This is the lower of two sprung arms in hand tweezers for 50.8 mm wafers, 0.28 mm thick; it slides under a wafer lying on a bench, rim nose 0.14 mm up, and carries its back while the handle stays clear of the bench. Take x from the jaw's front and z from the plane where the arms join: the upper heel lies flat on this one from x = 115 to 130, 10 mm wide and round-ended; the wafer's back sits at z = -7.2 with its rim at x = 5.9, pressed from above near x = 2.7 over a 6.5 mm width; and the shut upper arm reaches back to x = 5.7 at z = -6.5 and x = 6.2 at z = -2.7. Gloved fingers push at x = 44 to 87: under 3 N at x = 65 must lift the jaw 3 mm, and 60 N, which presses this grip against the upper arm's, its mirror image about z = 0, with 6 N at the jaw, must leave no set, in solvents and at 150 °C, for 10,000 arms a year.

The arm is a spring, a handle and a thin wedge in one piece. I coin it from 1.2 mm temper-rolled 316L strip: dies pay at this volume, the steel stands the solvents, and thinning hardens the spring.

The heel and spring are 0.8 mm thick, so the arm bends near its root. At 3 N the root sees 3 × 49.5 / (9.3 × 0.8²/6) = 150 MPa. The middle of the grip keeps 1.2 mm for the hard pinch, which first pieces must prove, and 44 shallow cross grooves give gloves a hold.

The head steps down 3.3 mm to a flat paddle, which keeps the shank about 3 mm off the bench. Its crowned lip is 0.05 mm thick at the centre, below the rim's nose, and rises at 18° to a seat 0.5 mm thick. A square shoulder 0.35 mm high stops the 0.28 mm wafer at x = 5.9. Lip, seat and shoulder are ground from above. The riser starts behind the shoulder, clear of the upper arm.

CAD program (FreeCAD, mm):

```python
"""Lower arm."""

import math

import FreeCAD as App
import Part
from FreeCAD import Vector

LENGTH = 130
STOCK = 1.2  # the grip keeps the strip's thickness
THIN = 0.8  # heel, spring and head are coined down to this
EDGE_R = 0.3
HEEL_W, HEAD_W, NECK_W = 10, 6.5, 3.4
HEEL_X = LENGTH - HEEL_W / 2
HEAD_X, FLARE_X, NECK_X, SPRING_X, ROOT_X = 10.5, 12.5, 15, 100, 115
FLARE_R = 3
RUN_ON = 3  # the outline runs on past the jaws, which are then cut to length
WIDTHS = [(NECK_X, NECK_W), (22, NECK_W), (33, 4), (50, 6.6), (70, 8.6),  # x, width
          (85, 8.3), (SPRING_X, 8), (112, 9), (HEEL_X, HEEL_W)]
HEAD_LIFT, SPRING_LIFT = 3.6, 0.45
BOW = [(HEAD_X, HEAD_LIFT, THIN), (20, 3.7, 1), (38, 3.6, 1.15),  # x, lift of the inner face, thickness
       (52, 3.2, STOCK), (66, 2.65, STOCK), (84, 1.55, 1.1), (SPRING_X, SPRING_LIFT, THIN), (ROOT_X, 0, THIN)]
GRIP_X, GROOVES, GROOVE_PITCH = 44, 44, 1
GROOVE_R, GROOVE_DEPTH = 0.3, 0.15
GROOVE_FADE = 3  # the grooves run out over so many pitches at each end
GROOVE_DEPTHS = [GROOVE_DEPTH * min(i + 1, GROOVES - i, GROOVE_FADE) / GROOVE_FADE for i in range(GROOVES)]
RISER_ANGLE, BEND_R = 80, 0.8
PADDLE_RISER_X, PADDLE_STEP, PADDLE_T = 6.3, 3.3, 0.5
PADDLE_CROWN, PADDLE_CORNER_R = 0.8, 0.8
LIP_T, LIP_ANGLE = 0.05, 18  # bevelled from above, to pass under the rounded rim of a lying wafer
STOP_X = 5.9  # the ground seat ends in a square shoulder, 0.35 high, that stops the wafer's rim
PADDLE_Z = -HEAD_LIFT - PADDLE_STEP
LIP_Z, SEAT_Z = PADDLE_Z - THIN + LIP_T, PADDLE_Z - THIN + PADDLE_T
SEAT = [(0, LIP_Z), ((SEAT_Z - LIP_Z) / math.tan(math.radians(LIP_ANGLE)), SEAT_Z), (STOP_X, SEAT_Z)]  # x, z
TEETH_X = 2
HEEL_Z = THIN - PADDLE_Z  # the heel joint's height over the paddle's underside


def spline(points):
    """A smooth edge through the points that starts and ends along x."""
    curve = Part.BSplineCurve()
    curve.interpolate(Points=points, InitialTangent=Vector(1, 0, 0), FinalTangent=Vector(1, 0, 0))
    return curve.toShape()


def fillet_polyline(points, radii):
    """The edges of an open polyline with its corners rounded, each to its own radius."""
    edges = []
    start = points[0]
    for before, corner, after, radius in zip(points, points[1:], points[2:], radii):
        back = (before - corner).normalize()
        ahead = (after - corner).normalize()
        half = back.getAngle(ahead) / 2
        run = radius / math.tan(half)
        middle = corner + (back + ahead).normalize() * (radius / math.sin(half) - radius)
        arc_start, arc_end = corner + back * run, corner + ahead * run
        edges.append(Part.makeLine(start, arc_start))
        edges.append(Part.Arc(arc_start, middle, arc_end).toShape())
        start = arc_end
    edges.append(Part.makeLine(start, points[-1]))
    return edges


def side_view(overrun=0):
    """An arm's section along its length: heel, bow and stepped head, run on at both ends by overrun."""
    front, back = -overrun, LENGTH + overrun
    lean = PADDLE_STEP / math.tan(math.radians(RISER_ANGLE))
    setback = THIN * math.tan(math.radians(RISER_ANGLE / 2))
    radii = [BEND_R, BEND_R + THIN]
    inner = spline([Vector(x, 0, -lift) for x, lift, _ in BOW])
    outer = spline([Vector(x, 0, -(lift + t)) for x, lift, t in BOW])
    heel = Part.makePolygon([Vector(ROOT_X, 0, 0), Vector(back, 0, 0),
                             Vector(back, 0, -THIN), Vector(ROOT_X, 0, -THIN)])
    x, z = PADDLE_RISER_X, PADDLE_Z
    head_top = fillet_polyline([Vector(front, 0, z), Vector(x, 0, z),
                                Vector(x + lean, 0, z + PADDLE_STEP), Vector(HEAD_X, 0, z + PADDLE_STEP)], radii)
    x, z = PADDLE_RISER_X + setback, PADDLE_Z - THIN
    head_bottom = fillet_polyline([Vector(HEAD_X, 0, z + PADDLE_STEP), Vector(x + lean, 0, z + PADDLE_STEP),
                                   Vector(x, 0, z), Vector(front, 0, z)], radii)
    end = Part.makeLine(Vector(front, 0, PADDLE_Z - THIN), Vector(front, 0, PADDLE_Z))
    return Part.Face(Part.Wire(head_top + [inner] + heel.Edges + [outer] + head_bottom + [end]))


def plan_view():
    """The outline that both arms share."""
    front, head_y = -RUN_ON, HEAD_W / 2
    flank = spline([Vector(x, w / 2, 0) for x, w in WIDTHS])
    head = fillet_polyline([Vector(front, head_y, 0), Vector(HEAD_X, head_y, 0),
                            Vector(FLARE_X, NECK_W / 2, 0), Vector(NECK_X, NECK_W / 2, 0)], [FLARE_R, FLARE_R])
    half = head + [flank]
    other_half = [edge.mirror(Vector(0, 0, 0), Vector(0, 1, 0)) for edge in reversed(half)]
    heel = Part.Arc(Vector(HEEL_X, HEEL_W / 2, 0), Vector(LENGTH, 0, 0), Vector(HEEL_X, -HEEL_W / 2, 0)).toShape()
    end = Part.makeLine(Vector(front, -head_y, 0), Vector(front, head_y, 0))
    return Part.Face(Part.Wire(half + [heel] + other_half + [end]))


def coined_arm():
    """An arm as it is coined, before its jaw is cut and ground."""
    section = side_view(overrun=2 * RUN_ON).translated(Vector(0, -HEEL_W, 0))
    outline = plan_view().translated(Vector(0, 0, -2 * HEEL_Z))
    arm = section.extrude(Vector(0, 2 * HEEL_W, 0)).common(outline.extrude(Vector(0, 0, 4 * HEEL_Z))).Solids[0]
    # Rounded edge, which runs on from the heel all round the outer face
    heel_arc = [e for e in arm.Edges
                if e.BoundBox.XMax > LENGTH - 0.01 and abs(e.CenterOfMass.z + THIN) < 0.01]
    arm = arm.makeFillet(EDGE_R, heel_arc)
    # Grooves across the grip
    grooves = []
    for i, depth in enumerate(GROOVE_DEPTHS):
        x = GRIP_X + i * GROOVE_PITCH
        upright = arm.common(Part.makeLine(Vector(x, 0, 0), Vector(x, 0, PADDLE_Z)))
        z = min(v.Z for v in upright.Vertexes) - (GROOVE_R - depth)
        grooves.append(Part.makeCylinder(GROOVE_R, 2 * HEEL_W, Vector(x, -HEEL_W, z), Vector(0, 1, 0)))
    return arm.cut(grooves)


arm = coined_arm()

# Crowned front
bottom = -2 * HEEL_Z
crown = Part.Arc(Vector(PADDLE_CROWN, -HEAD_W / 2, bottom), Vector(0, 0, bottom),
                 Vector(PADDLE_CROWN, HEAD_W / 2, bottom)).toShape()
sides = Part.makePolygon([Vector(PADDLE_CROWN, HEAD_W / 2, bottom), Vector(HEAD_X, HEAD_W / 2, bottom),
                          Vector(HEAD_X, -HEAD_W / 2, bottom), Vector(PADDLE_CROWN, -HEAD_W / 2, bottom)])
paddle = Part.Face(Part.Wire([crown] + sides.Edges)).extrude(Vector(0, 0, 2 * HEEL_Z))
corners = [e for e in paddle.Edges if abs(e.CenterOfMass.x - PADDLE_CROWN) < 0.01]
paddle = paddle.makeFillet(PADDLE_CORNER_R, corners)
waste = Part.makeBox(2 * RUN_ON, HEEL_W, 2 * HEEL_Z, Vector(TEETH_X - 2 * RUN_ON, -HEEL_W / 2, bottom))
arm = arm.cut(waste.cut(paddle))

# Lip, seat and shoulder
seat = [Vector(x, -HEAD_W, z) for x, z in SEAT + [(STOP_X, 0), (0, 0)]]
seat = Part.Face(Part.makePolygon(seat + seat[:1])).extrude(Vector(0, 2 * HEAD_W, 0))
arm = arm.cut(seat)

result = arm.removeSplitter()
Part.show(result)
```
